To push stuck parts out of a press's upper tool, a bar in the slide runs up against a stop screw, and at the front this beam holds that screw across the frame's opening. It rests on the frame's front edges, which lie from 305 to 385 mm on either side of centre and flush with the moving slide's front and are tapped for M12 screws at 332.5 and 372.5 mm, in the middles of a 55 mm and a 25 mm plate, and it carries a steel boss, 45 mm in diameter and 50 mm high, whose upright M16 screw stands on centre, 54 mm in front of those edges. The screw pushes up with 10 kN, up to 37 times a minute; from the boss's mid-height, the bar rises to 36 mm below and bolt heads on the slide's guides reach down to 32 mm above, and 40 beams are needed a year.

I treat the beam as hinged at its inner screws, 665 mm apart. The middle then sees 10,000 x 665 / 4 = 1.66 kN m. A flat bar standing 50 mm high and 30 mm thick has a section modulus of 12,500 mm³, so the stress would be 133 MPa. S235 bears that once, but not at every stroke: the boss is welded on right there, and beside such a weld steel stands a swing of about 80 MPa for 2 million strokes, and 59 MPa for good. Such a bar would crack after some 440,000 strokes, or 200 hours at 37 a minute. So the middle 400 mm of the beam rises 40 mm further, to a height of 90 mm; that brings the stress at the boss down to 41 MPa, and the bolt heads, 258 mm from centre, leave the room. Where the height drops back to 50 mm, 200 mm from centre, the stress is 53 MPa, which the plate bears for good, as it has no weld there and the inner corners are rounded to 20 mm. The straight lower edge clears the knockout bar by 11 mm, and the 50 mm high ends pass under the bolt heads with 7 mm to spare.

The beam is cut in one piece from 30 mm plate, 794 mm long. It is counterbored for two M12 screws at each end, at 332.5 and 372.5 mm from centre. Their heads lie 1 mm below the face. Washers of 2.5 mm behind the beam keep it off the slide.

The front face then stands 21.5 mm behind the stop screw's axis, where the boss, flattened by 1 mm to suit, is welded on. The screw's offset also twists the beam, but that adds only about 8 MPa of shear at the boss, and 17 MPa in the lower ends. It is painted.

The part in build123d (millimetres):

```python
"""Knockout bridge, laid on its back: x runs across the press from its centre, y up from the boss's mid-height,
and z forward from the beam's rear face, which stands 2.5 in front of the frame's edges."""

from build123d import *

SIDES = (-1, 1)
CLEAR = {3: 3.4, 4: 4.5, 5: 5.5, 6: 6.6, 8: 9, 10: 11, 12: 13.5, 16: 17.5, 20: 22, 24: 26}
CAP_HEAD = {3: 5.5, 4: 7, 5: 8.5, 6: 10, 8: 13, 10: 16, 12: 18, 16: 24}
EDGE_BREAK = 0.3  # of edges that a hand meets; on plate and sheet it is ground by hand before painting
PLATE_IN, PLATE_T, WALL_T = 305, 55, 25
PLATE_OUT = PLATE_IN + PLATE_T
BRIDGE = (794, 50, 30)
MIDDLE = (400, 40, 20)  # higher, for the boss's weld: length, rise, radius of the inner corners; it ends short of the bolt heads
BRIDGE_SCREW_XS = [s * x for s in SIDES for x in (PLATE_IN + PLATE_T / 2, PLATE_OUT + WALL_T / 2)]
CUT = Mode.SUBTRACT


def block(xs, ys, zs, mode=Mode.ADD):
    with Locations(tuple(sum(span) / 2 for span in (xs, ys, zs))):
        Box(*(abs(b - a) for a, b in (xs, ys, zs)), mode=mode)


def break_edges(plate):
    """All round both faces of a cut plate."""
    levels = plate.edges().group_by(Axis.Z)
    chamfer([*levels[0], *levels[-1]], EDGE_BREAK)


def drill(places, d, depth):
    with Locations(*places):
        Cylinder(d / 2, depth, align=(Align.CENTER, Align.CENTER, Align.MAX), mode=CUT)


def counterbore(places, d, depth):
    drill(places, CLEAR[d], depth)
    drill(places, CAP_HEAD[d] + 2, d + 1)


long, wide, thick = BRIDGE
middle, rise, corner = MIDDLE
with BuildPart() as bridge:
    block((-long / 2, long / 2), (-wide / 2, wide / 2), (0, thick))
    block((-middle / 2, middle / 2), (0, wide / 2 + rise), (0, thick))
    fillet(bridge.edges().filter_by(Axis.Z).filter_by_position(Axis.Y, wide / 2 - 1, wide / 2 + 1).filter_by_position(Axis.X, -middle / 2 - 1, middle / 2 + 1), corner)
    break_edges(bridge)
    counterbore([Pos(x, 0, thick) for x in BRIDGE_SCREW_XS], 12, thick)

result = bridge.part
```
